Power leads leave a servo motor through a flat plate into an angled connector housing. Dealers turn that housing to any of four directions, so whatever seals the joint must work in all of them and survive being undone.

Measured from the common centre, the plate has a 43 mm square opening with 7 mm corners, full of leads. The connector housing has a 70 mm square flange, 4.5 thick. Its inside is at least 45 mm square, but for a 15 mm rib on two opposite sides that reaches to 18.8 mm from the centre. Four M5 screws on a 60 mm square hold it down. The faces are flat, one milled and one as cast. Coolant splashes the joint, which must hold IP65, and the metal reaches about 100 °C. We build 2,000 motors a year.

One face is as cast, so the seal has to follow small unevenness. A 1 mm nitrile sheet, squeezed to 0.8, does that and resists coolant. The temperature is at the top of nitrile's range, so a gasket that has run hot may not seal again. It does not surely survive being undone, and a fresh one should go in whenever the joint is opened.

Every feature repeats at each quarter turn: a 70 mm square outline, a 43 mm square window and four holes on a 60 mm square. One gasket therefore serves all four directions.

The window matches the plate's opening, with the same 7 mm corners, so no rubber edge reaches into the leads. The band around it is 13.5 wide, and 12 mm of rubber lies between the window's corners and the screw holes. Those holes are 5.5 mm, so the gasket drops over the screws. A steel-rule die cuts it in one stroke.

The model, in CadQuery:

```python
"""Elbow gasket."""

import cadquery as cq

CLEAR = {2.5: 2.9, 3: 3.4, 4: 4.5, 5: 5.5, 8: 9}
GASKET_T = 1
ELBOW_SCREWS = 60
LEAD_WAY = 43
ELBOW_FLANGE = 70

lead_way = (
    cq.Workplane("XY")
    .rect(LEAD_WAY, LEAD_WAY)
    .extrude(GASKET_T)
    .edges("|Z")
    .fillet(7)
)

gasket = (
    cq.Workplane("XY")
    .rect(ELBOW_FLANGE, ELBOW_FLANGE)
    .extrude(GASKET_T)
    .edges("|Z")
    .fillet(3)
    .cut(lead_way)
    .faces(">Z")
    .workplane(origin=(0, 0, GASKET_T))
    .rarray(ELBOW_SCREWS, ELBOW_SCREWS, 2, 2)
    .hole(CLEAR[5])
)

result = gasket
```
